Design the double-acting piston that works a robot's tool lock, for 5.5 to 7 bar and 1,000 units a year. Taking the end cover it rests on as zero, it runs in an 84 mm bore, moves 18 mm and is stopped by a floor at 36.6 mm; its stem goes through a 16.3 mm hole there with a 16 × 2 O-ring and ends at 44.1 mm in a cam's 16 H7 socket, held by an M10 screw. Two inductive sensors face it 42.3 mm from the axis. The one at 3.1 mm may see metal only for the first 0.6 mm of stroke, and the one at 31.6 mm only from 13.5 to 17 mm. Air enters beside both ends, and at least 3 kN of thrust is wanted at 5.5 bar on the locking stroke, away from the cover.

The full bore gives 0.55 × 5,542 = 3.05 kN, so the piston needs no more area. On the way back the stem takes 200 mm² off that, which leaves 2.94 kN. It is 7075-T6 for low moving mass, with rim, grooves and stem turned in one chucking, then hard anodised for wear.

The sensors set the rim's lengths. It starts 2.5 mm up, so its edge passes the middle of the lower sensor after 0.6 mm. Its top land runs from 14.6 to 18.1 mm and faces the middle of the upper one from 13.5 to 17 mm of stroke. Beyond that comes the groove of a plastic guide band, which the sensor should ignore; the switching points must be tested.

The 83.6 mm rim never touches the bore; the band guides it. The seal groove leaves 2.45 mm for a 3 mm O-ring, an 18% squeeze. A 68 mm foot and a 26 mm hub are the two stops, and the foot leaves room for air under the rim. Two 5 mm holes in the foot take a pin spanner while the M10 screw is tightened.

The model, in FreeCAD:

```python
"""Piston. Foot and hub are its stops. With no tool caught, the top land runs past the lock sensor, which then faces the plastic band."""

from math import cos, radians, sin

import FreeCAD as App
import Part
from FreeCAD import Vector

M10 = (10, 1.5, 8.5)
RUN_OUT = 3  # pitches drilled beyond a blind thread
BODY_H = 55
RECESS_DEPTH = 12
SEAT_Z = BODY_H - RECESS_DEPTH
EDGE = 0.3
BORE = 84
SPIGOT_H = 1.5
COVER_Z = 3.4
FOOT_Z, FLOOR_Z = COVER_Z + SPIGOT_H, SEAT_Z - SPIGOT_H
SENSOR_ZS = (8, 36.5)
ROOT_R = 0.8
FLOOR_T = 5
SOCKET_D = 16
SOCKET_DEPTH = 2
CAM_Z = FLOOR_Z + FLOOR_T + 0.5
STROKE, PISTON_D, STEM_D, HUB_D, FOOT_D = 18, BORE - 0.4, SOCKET_D - 0.06, 26, 68
UNLOCKED_TO = 0.6  # the rim faces the middle of the lower, unlock sensor up to this stroke
LOCKED_FROM, LOCKED_TO = 13.5, 17  # the top land faces the middle of the upper, lock sensor between these strokes
PISTON_GROOVE_D = 79.1
PISTON_GROOVE_W = 4
STEM_THREAD_L = 22
BAND_D = BORE - 0.1
BAND_T = 1.55
BAND_GROOVE_W = 4
MIDDLE_LAND = 1
STEM_LEAD_W, STEM_LEAD_L = 0.5, 1
SPANNER_D, SPANNER_DEPTH, SPANNER_PCD = 5, 6, 50  # hold it while the cam screw is tightened
PISTON_H = FLOOR_Z - FOOT_Z - STROKE
RIM_ZS = [z - FOOT_Z - stroke for z, stroke in zip(SENSOR_ZS, (UNLOCKED_TO, LOCKED_FROM))]
BAND_Z = SENSOR_ZS[1] - FOOT_Z - LOCKED_TO - BAND_GROOVE_W / 2
SEAL_Z = BAND_Z - MIDDLE_LAND - (BAND_GROOVE_W + PISTON_GROOVE_W) / 2
STEM_TOP = CAM_Z + SOCKET_DEPTH - FOOT_Z


def polar(r, angle):
    return r * cos(radians(angle)), r * sin(radians(angle))


def circle_of(pcd, count, start=0):
    return [polar(pcd / 2, start + 360 * k / count) for k in range(count)]


def drill_depth(thread, length):
    return length + RUN_OUT * thread[1]


def tapped_hole(thread, length, top):
    down = Vector(0, 0, -1)
    return [Part.makeCylinder(thread[0] / 2, length, top, down),
            Part.makeCylinder(thread[2] / 2, drill_depth(thread, length), top, down)]


def groove(bottom_r, z, width):
    low, high = z - width / 2, z + width / 2
    return [(PISTON_D / 2, low), (bottom_r, low), (bottom_r, high), (PISTON_D / 2, high)]


rim_low, rim_high = RIM_ZS
section = [
    (FOOT_D / 2 + ROOT_R, rim_low),
    (PISTON_D / 2 - EDGE, rim_low), (PISTON_D / 2, rim_low + EDGE),
    *groove(PISTON_GROOVE_D / 2, SEAL_Z, PISTON_GROOVE_W),
    *groove(BAND_D / 2 - BAND_T, BAND_Z, BAND_GROOVE_W),
    (PISTON_D / 2, rim_high - EDGE), (PISTON_D / 2 - EDGE, rim_high),
    (HUB_D / 2, rim_high), (HUB_D / 2, PISTON_H), (STEM_D / 2, PISTON_H),
    (STEM_D / 2, STEM_TOP - STEM_LEAD_L), (STEM_D / 2 - STEM_LEAD_W, STEM_TOP), (0, STEM_TOP),
    (0, 0), (FOOT_D / 2 - EDGE, 0), (FOOT_D / 2, EDGE),
    (FOOT_D / 2, rim_low - ROOT_R),
]
points = [Vector(x, 0, z) for x, z in section]
dx, dz = polar(ROOT_R, 135)
root_mid = Vector(FOOT_D / 2 + ROOT_R + dx, 0, rim_low - ROOT_R + dz)
root = Part.Arc(points[-1], root_mid, points[0]).toShape()
profile = Part.Face(Part.Wire(Part.makePolygon(points).Edges + [root]))
piston = profile.revolve(Vector(0, 0, 0), Vector(0, 0, 1), 360)

for hole in tapped_hole(M10, STEM_THREAD_L, Vector(0, 0, STEM_TOP)):
    piston = piston.cut(hole)
for x, y in circle_of(SPANNER_PCD, 2):
    piston = piston.cut(Part.makeCylinder(SPANNER_D / 2, SPANNER_DEPTH, Vector(x, y, 0)))

result = piston
Part.show(result)
```
